Four of these struts join a drone's frame to its skids, 400 a year, each leaning outward by 20°. Measured along the strut from its lower end, a fitting of 40.2 mm bore covers the first 56 mm, with an M4 cross bolt at 32 mm. A second, at the top, covers 822 to 868 mm, with an M4 bolt at 844 mm. Between them a clamp 56 mm long, centred at 584 mm, holds the tank's rail with two M5 bolts, 17 mm to each side of its centre. All bolts lie square to the plane of lean. A hard landing pushes the skid upright with 670 N, 24 mm below the strut's end, and the skid may slide sideways.

The landing bends the strut, because it leans: 670 × sin 20° = 229 N acts across it. If the skid slides inward, the ground drags it outward, and at a friction coefficient of 0.5 this adds 0.5 × 670 × cos 20° = 315 N, which makes 544 N. The worst place is the clamp's lower mouth, 580 mm from the skid, with 316 N m.

A 40 × 1.5 mm tube has a section modulus of 1,680 mm³ and so carries 188 MPa. I choose 7075-T6, which yields at about 500 MPa and so also bears a landing on two legs, at 376 MPa. One leg alone can't take the whole landing: at 752 MPa it would bend for good.

The tube is sawn to 868 mm and drilled across at four places: 4.5 mm at the ends and 5.5 mm twice at the clamp. All holes run square to the plane of lean, so they pierce the walls where bending stress is nil. No end needs forming, since the fittings do the joining.

The part in build123d (millimetres):

```python
"""Leg."""

import math
from typing import NamedTuple
from build123d import *

RIGHT = (0, -1, 0)
COARSE = {3: 0.5, 4: 0.7, 5: 0.8, 6: 1, 8: 1.25}
CLEAR = {3: 3.4, 4: 4.5, 5: 5.5, 6: 6.6, 8: 9}


class Bore(NamedTuple):
    """A hole from `at` along `way`. kind: drill, flat (flat-bottomed), ream, bore or tap; lead: the chamfer at its mouth."""

    at: tuple
    way: tuple
    d: float
    depth: float
    kind: str = "drill"
    lead: float = 0
    fine: float = 0

    @property
    def pitch(self):
        return self.fine or COARSE[self.d]


def along(at, way, distance):
    return tuple(a + w * distance for a, w in zip(at, way))


ARM_Z = 920
PLATE_GAP = 62
PLATE_T = 2.5
FLOOR_Z = ARM_Z - PLATE_GAP / 2
BELLY_Z = FLOOR_Z - PLATE_T
SKID_Z = 26
LEG_LEAN = 20
LEG_D = 40
LEG_WALL = 1.5
RAIL_Z = 597
COS = math.cos(math.radians(LEG_LEAN))
LEG_TOP, CLAMP_AT = (BELLY_Z - SKID_Z) / COS, (RAIL_Z - SKID_Z) / COS
LEG_INSET = 24
LEG_SOCKET_BOLT = -48
TEE_BOLT_Z = 56
CLAMP_BOLTS = (-17, 17)


def rod(start, way, d, length, mode=Mode.ADD, end_d=None):
    plane = Plane(start, z_dir=way)
    add(Solid.make_cylinder(d / 2, length, plane) if end_d is None else Solid.make_cone(d / 2, end_d / 2, length, plane), mode=mode)


def bores(table):
    for hole in table:
        rod(hole.at, hole.way, hole.d, hole.depth, Mode.SUBTRACT)
        if hole.kind == "tap":
            rod(hole.at, hole.way, hole.d - hole.pitch, hole.depth + 3 * hole.pitch, Mode.SUBTRACT)
        if hole.lead:
            rod(hole.at, hole.way, hole.d + 2 * hole.lead, hole.lead, Mode.SUBTRACT, hole.d)


def through(d, z, size, way=RIGHT, fit=CLEAR):
    return Bore(along((0, 0, z), way, -d / 2), way, fit[size], d + 1)


LEG_L = LEG_TOP - 2 * LEG_INSET
LEG_HOLES = [through(LEG_D, z - LEG_INSET, size) for z, size in ((TEE_BOLT_Z, 4), (LEG_TOP + LEG_SOCKET_BOLT, 4), *[(CLAMP_AT + z, 5) for z in CLAMP_BOLTS])]
d = LEG_D
wall = LEG_WALL
length = LEG_L
holes = LEG_HOLES

with BuildPart() as part:
    with BuildSketch():
        Circle(d / 2)
        Circle(d / 2 - wall, mode=Mode.SUBTRACT)
    extrude(amount=length)
    bores(holes)

result = part.part
```
